- Holds a heating coil along one side of a furnace chamber and shields it from tongs and spilt ash. Two per furnace, 3,000 a year.
- Datum: x from the face toward the chamber, y forward from the plate's rear edge, z from its mid-height.
- Coil: ten level runs, 8.1 mm across and 127.1 mm long, 9.2 mm apart; axes at x 6.5, rear ends at y 4. Cement, poured from the side away from the chamber, fixes it.
- Coil's ends: two 3 mm rods, leaving to the rear at x 8, z ±41.4.
- Lining: flat wall at x 15; the cavity is 100 mm high and 140 mm deep.
- Wire staples touch the chamber face at y 92 and 106, near floor and roof.
- The plate stands on the floor and must slide out forward, past the door.
- Duty: 600 W, chamber up to 1,200 °C, wire up to 1,300 °C, heated and cooled in every run.

A shallow ceramic tray, closed toward the chamber and open toward the lining, covers the wire and still lets the coil be laid in. It is pressed and fired from porous cordierite-mullite, which bears 1,350 °C and whose low expansion suits repeated heating. Pocket, grooves and notches all open to one side, so that the press tool lifts straight out. This is why the pocket's corner radius is only 1 mm: at 2 mm the outermost grooves would cut up to 0.4 mm into the four rounded corners, and the ceramic left above these cuts would trap the tool.

The plate measures 15 x 135 x 98 mm. In the 100 mm cavity that leaves 2 mm for growth and for about 1 mm of firing scatter. The chamber face passes 600 W / (13.5 x 9.8 cm) = 4.5 W/cm².

Rim and floor are 3 and 4 mm thick, near enough to fire evenly. Ten grooves in the floor keep the coils apart until the cement has set, with 0.2 mm of play round each. The ceramic under them is still 2.25 mm thick.

Two 4 mm notches in the rear rim let the 3 mm rods drop in together with the coil, which a closed hole would prevent.

The part in CadQuery (millimetres):

```python
"""Heating plate. An even shell. Its closed face looks into the chamber and shields the wire; shallow grooves keep the coils apart.

Here x = 0 is the plane of the coils' axes, 6.5 behind the chamber face; y = 0 is the rear edge, and forward is -y.
"""

import cadquery as cq

HEATER = (15, 135, 98)  # thick, deep, high; it stands on the floor, with room to grow upward and forward
HEATER_RIM = 3
WIRE = 1.1
COIL_R = 3.5
COIL_L = 126
RUNS = 10
RUN_PITCH = 9.2
COIL_DEPTH = 6.5
BED = 2.5
ROD_D = 3
LEAD_X, LEAD_Z = COIL_R - (WIRE + ROD_D) / 2, (RUNS - 1) * RUN_PITCH / 2
LEAD_HOLE = 4
SIDES = (-1, 1)


def block(xs, ys, zs):
    size = [b - a for a, b in (xs, ys, zs)]
    return cq.Workplane("XY").box(*size, centered=False).translate((xs[0], ys[0], zs[0]))


def heater_pocket():
    """The room for element and cement; the coils' middles lie BED above its floor."""
    thick, deep, high = HEATER
    return (
        cq.Workplane("YZ", origin=(-BED, -deep / 2, 0))
        .rect(deep - 2 * HEATER_RIM, high - 2 * HEATER_RIM)
        .extrude(thick - COIL_DEPTH + BED)
        .edges("|X")
        .fillet(1)  # at 2 the outermost grooves would undercut the corners
        .faces("<X")
        .edges()
        .fillet(0.8)
    )


thick, deep, high = HEATER
grooves = (
    cq.Workplane("XZ", origin=(0, -deep / 2, 0))
    .rarray(RUN_PITCH, RUN_PITCH, 1, RUNS)
    .circle(COIL_R + WIRE / 2 + 0.2)
    .extrude((COIL_L + WIRE) / 2 + 0.7, both=True)
)
plate = (
    block((-COIL_DEPTH, thick - COIL_DEPTH), (-deep, 0), (-high / 2, high / 2))
    .edges("|X")
    .fillet(HEATER_RIM)
    .cut(heater_pocket())
    .cut(grooves)
)
for s in SIDES:
    plate = plate.cut(
        block(
            (LEAD_X - LEAD_HOLE / 2, thick),
            (-HEATER_RIM - 1, 0),
            (s * LEAD_Z - LEAD_HOLE / 2, s * LEAD_Z + LEAD_HOLE / 2),
        )
    )

result = plate
```
